A drone's side guard has a gap in the middle, and this box fills it and holds a radar that looks outward. Two per aircraft make 400 a year.

Datum: middle of the gap on the guard's inner face; x outward, y lengthwise, z up, in mm. The guard ends at y ±57. It is 31.5 high, flat inside at x 0 and convex outside to x 6. Each end has a cable duct, 2.8 x 10, centred on x 2.6, z 3.75. Each duct has a 2 mm drain hole to the open air, in the guard's corner.

The radar is 42 long, 20 high and 4 thick, with 1.2 mm ears holed 48 apart. A cover presses on the ears at x 0.5 with two bosses that take 2.2 mm screws from behind. The cover is 93.1 x 25.6 x 1.2, with corner radius 9.8; it ends at x 6.8 and needs 0.7 mm beneath for a gasket 1.7 wide.

Legs at y ±89 bring up to 32 N each on landing. Rain and dust: IP54.

The box is also a link in the guard, so it has to carry load as well as keep the radar dry. I sinter it in PA12, painted except on seats and bonding faces. Ducts, laps and pocket then come in one piece.

The middle is 100 long, 32.5 high and 12.5 deep. On both sides it continues in the guard's own section to y ±57. From there a lap, 1.4 thick and 24 high, runs 10 mm along the guard's inner face. Each lap gives 240 mm² of glue; one leg's 32 N, 27 mm from the lap's middle, shears its corners at about 0.9 MPa. Peel is to be tested.

The cover's recess is 1.9 deep, which is cover plus gasket gap, with a ledge 1.8 wide. The radar's ears rest on two 7 mm posts at x −0.7, with 3.4 mm behind the module for its cable. Screws enter from the back through 2.4 mm holes, their heads sunk 1.7 mm. The ducts open straight into the pocket, so the harness needs no outside hole. But the ducts drain to the open air, and the screw holes lead through the posts into the pocket, so left open both would let water in past the gasket, and the box would miss IP54. I therefore fill the last 5 mm of each duct with neutral-cure silicone round the cables before the cover goes on, and put a ring of it under each screw head. It gives off no acid that could attack the radar's board, and the guard's drains stay open. Whoever opens the box must renew the silicone under the heads. The seal then depends on the ducts and screws too, and is to be tested.

The part in build123d (millimetres):

```python
"""Side radar housing. Silicone fills the ducts' mouths once the cables are in, and goes under the screws' heads."""

from build123d import *

WALL = 1.6
POST_D = 5.5
GASKET_GAP = 0.7
BAND_TOP_Z, BAND_H, BAND_T, BAND_EDGE = 117, 31.5, 6, 2.4
BAND_MID_Z = BAND_TOP_Z - BAND_H / 2
SIDE_SEAM_Y = 57
DUCT, DUCT_Z, DUCT_WALL, LAP = (2.8, 10), 105, 1.2, (1.4, 10, 24)
SIDE_RADAR_L = 100
RADAR_BOX_H = 32.5
RADAR_BOX_T = 12.5
SIDE_RADAR_OUT = 6.8
RADAR_BEVEL = 5
RADAR_COVER_H = 26
RADAR_COVER_T = 1.2
RADAR_EARS = 48
RADAR_SEAT = -7.5
RADAR_LEDGE = 1.8
RADAR_SCREW_SEAT = (4.6, 1.7)
CLEARANCE = {2: 2.4, 3: 3.4}
ADD = Mode.ADD
CUT = Mode.SUBTRACT
LOW = (Align.CENTER, Align.CENTER, Align.MIN)


def across(y):
    """Sketch plane (x, z) at that station; it extrudes forward, to -y."""
    return Plane.XZ.offset(-y)


def along(x):
    """Sketch plane (y, z) at that offset; it extrudes to +x."""
    return Plane.YZ.offset(x)


def outline(corners, plane=Plane.XY):
    """A sketch through the corners (u, v), or (u, v, radius) where they are rounded."""
    turn = sum(a[0] * b[1] - b[0] * a[1] for a, b in zip(corners, corners[1:] + corners[:1]))
    with BuildSketch(plane) as sketch:
        Polygon(*[c[:2] for c in (corners if turn > 0 else corners[::-1])], align=None)
        for u, v, r in (c for c in corners if len(c) > 2):
            fillet(sketch.vertices().sort_by_distance((u, v, 0))[0], r)
    return sketch.sketch


def block(x, y, z, mode=ADD):
    """Feature: a block between two values on each axis."""
    with Locations((sum(x) / 2, sum(y) / 2, sum(z) / 2)):
        Box(abs(x[1] - x[0]), abs(y[1] - y[0]), abs(z[1] - z[0]), mode=mode)


def rod(d, a, b, mode=ADD):
    """Feature: a round boss, or a hole, from point a to point b."""
    way = Vector(b) - Vector(a)
    with Locations(Plane(a, z_dir=way)):
        Cylinder(d / 2, way.length, align=LOW, mode=mode)


def plate(size, r, plane=Plane.XY):
    """A sketch of a rectangle with round corners."""
    with BuildSketch(plane) as sketch:
        RectangleRounded(size[0], size[1], r)
    return sketch.sketch


def span(half, middle=0):
    return middle - half, middle + half


def band_section(plane):
    """Flat inside, convex outside; u runs outward from the inner face and v up from the middle."""
    h = BAND_H / 2
    with BuildSketch(plane) as section:
        with BuildLine():
            Polyline((BAND_EDGE, h), (0, h), (0, -h), (BAND_EDGE, -h))
            ThreePointArc((BAND_EDGE, -h), (BAND_T, 0), (BAND_EDGE, h))
        make_face()
        fillet(section.vertices().group_by(Axis.X)[-1], 1.2)
    return section.sketch


def duct_section(plane):
    with BuildSketch(plane) as section:
        with Locations((DUCT_WALL + DUCT[0] / 2, DUCT_Z - BAND_MID_Z)):
            SlotOverall(DUCT[1], DUCT[0], 90)
    return section.sketch


def radar_cover_size(length, inset):
    """Length, height and corner radius."""
    return length - (RADAR_BOX_H - RADAR_COVER_H) - 2 * inset, RADAR_COVER_H - 2 * inset, 10 - inset


def radar_cover_outline(length, out, inset):
    with BuildSketch(along(out - RADAR_COVER_T)) as cover:
        RectangleRounded(*radar_cover_size(length, inset))
    return cover.sketch


length = SIDE_RADAR_L
out = SIDE_RADAR_OUT
seams = span(SIDE_SEAM_Y)

back = out - RADAR_BOX_T
with BuildPart() as box:
    extrude(plate((length, RADAR_BOX_H), 12, along(back)), RADAR_BOX_T)
    fillet(box.edges().filter_by(Plane.YZ), 1.2)
    for y in seams:
        way = 1 if y > 0 else -1
        bevel = [(back, way * (length / 2 - RADAR_BEVEL)), (-LAP[0], way * length / 2), (-LAP[0], way * length), (back, way * length)]
        extrude(outline(bevel), RADAR_BOX_H, both=True, mode=CUT)
        extrude(band_section(across(max(y, way * RADAR_EARS / 2))), abs(y) - RADAR_EARS / 2)
        block((-LAP[0], 0), (way * RADAR_EARS / 2, y + way * LAP[1]), span(LAP[2] / 2))
        extrude(duct_section(across(max(y, 0))), abs(y), mode=CUT)
    extrude(radar_cover_outline(length, out - GASKET_GAP, 0), RADAR_COVER_T + GASKET_GAP, mode=CUT)
    extrude(radar_cover_outline(length, out, RADAR_LEDGE), WALL + RADAR_COVER_T - RADAR_BOX_T, mode=CUT)
    for y in span(RADAR_EARS / 2):
        rod(POST_D + 1.5, (back + 1, y, 0), (out + RADAR_SEAT, y, 0))
        rod(CLEARANCE[2], (back, y, 0), (out, y, 0), CUT)
        rod(RADAR_SCREW_SEAT[0], (back, y, 0), (back + RADAR_SCREW_SEAT[1], y, 0), CUT)

result = box.part
```
